- End cover of a hydraulic motor: holds the shaft seal, keeps the bearing in place and centres the motor on its machine.
- Datum: the housing's face, on which the cover lies.
- Machine: pilot bore 203.2 across, 22 deep from the datum.
- Housing: bearing seat 160 across; six 3/8-16 × 1 inch cap screws on a 177.8 circle, from 0°. Their heads must not stand proud.
- Bearing outer ring: 160 across, its face 4 below the datum. It needs 0.2 of end play.
- Shaft: 88.9 across, turning at up to 300 rpm.
- Lip seal: 88.9 × 114.3 × 12.7.
- Inside, oil at 2 bar; outside, rain and mud.
- 600 needed a year.

Three fits have to share one axis: the pilot, the bearing seat and the seal. I turn the rim, spigot and seal bore from C45 in one chucking, with the jaws in the 92 mm opening, and zinc-plate the part against rain.

The rim is 203.15 mm across and 19 mm high, so it enters the machine's bore with 0.05 mm of play and stays off its floor. A 159.96 mm spigot enters the bearing seat by 3.8 mm, which leaves the ring its 0.2 mm.

The seal goes in from the inside, against a shoulder with a 92 mm opening. Oil pushes it outward with 0.2 N/mm² × 4,054 mm², about 810 N, and the shoulder takes that instead of the press fit.

A 2 mm O-ring lies in a 1.5 mm deep groove round the spigot, squeezed by 25%. Counterbores 10.5 mm deep sink the 9.5 mm screw heads.

The model, in OpenSCAD:

```openscad
// Front seal plate. The housing's face is z = 0, and z runs into the housing.

$fn = 360;
eps = 0.01;

BEARING_Z = 4;
BEARING_PLAY = 0.2;  // the outer ring's play against the spigot
SEAT_EDGE = 0.3;     // the spigot's chamfer
COVER_D = 203.15;    // enters an 8 inch bore
COVER_T = 19;
COVER_EDGE = 0.8;
SCREW_R = 88.9;
SCREW_HOLE_D = 10.3;
SCREW_SINK_D = 16;
SCREW_SINK = 10.5;
SPIGOT_D = 159.96;
SPIGOT_BORE = 148;
SPIGOT_H = BEARING_Z - BEARING_PLAY;
RECESS_Z = 1;
COVER_GROOVE_R = 81.45;
COVER_GROOVE_W = 2.7;
COVER_GROOVE_DEPTH = 1.5;
SEAL_D = 114.3;
SEAL_Z = -12;
COVER_BORE = 92;
DIRT_GROOVE_R = 54.3;
DIRT_GROOVE_DEPTH = 3.2;


// A disc outside z = 0 whose spigot holds the bearing's outer ring; middle closes its section.
module seal_plate(middle) {
    r = COVER_D / 2;
    difference() {
        rotate_extrude()
            polygon(concat([
                [r - COVER_EDGE, -COVER_T],
                [r, COVER_EDGE - COVER_T],
                [r, 0],
                [SPIGOT_D / 2, 0],
                [SPIGOT_D / 2, SPIGOT_H - SEAT_EDGE],
                [SPIGOT_D / 2 - SEAT_EDGE, SPIGOT_H],
                [SPIGOT_BORE / 2, SPIGOT_H],
                [SPIGOT_BORE / 2, RECESS_Z]
            ], middle));

        rotate_extrude()
            translate([COVER_GROOVE_R - COVER_GROOVE_W / 2, -COVER_GROOVE_DEPTH])
                square([COVER_GROOVE_W, COVER_GROOVE_DEPTH + eps]);

        for (a = [0:60:300])
            rotate([0, 0, a])
                translate([SCREW_R, 0, -COVER_T - eps]) {
                    cylinder(d = SCREW_HOLE_D, h = COVER_T + 2 * eps);
                    cylinder(d = SCREW_SINK_D, h = SCREW_SINK + eps);
                }
    }
}


r = DIRT_GROOVE_R;
v = DIRT_GROOVE_DEPTH;

seal_plate([
    [SEAL_D / 2 + 0.4, RECESS_Z],
    [SEAL_D / 2, RECESS_Z - 1.2],
    [SEAL_D / 2, SEAL_Z],
    [COVER_BORE / 2, SEAL_Z],
    [COVER_BORE / 2, COVER_EDGE - COVER_T],
    [COVER_BORE / 2 + COVER_EDGE, -COVER_T],
    [r - v, -COVER_T],
    [r, v - COVER_T],
    [r + v, -COVER_T]
]);
```
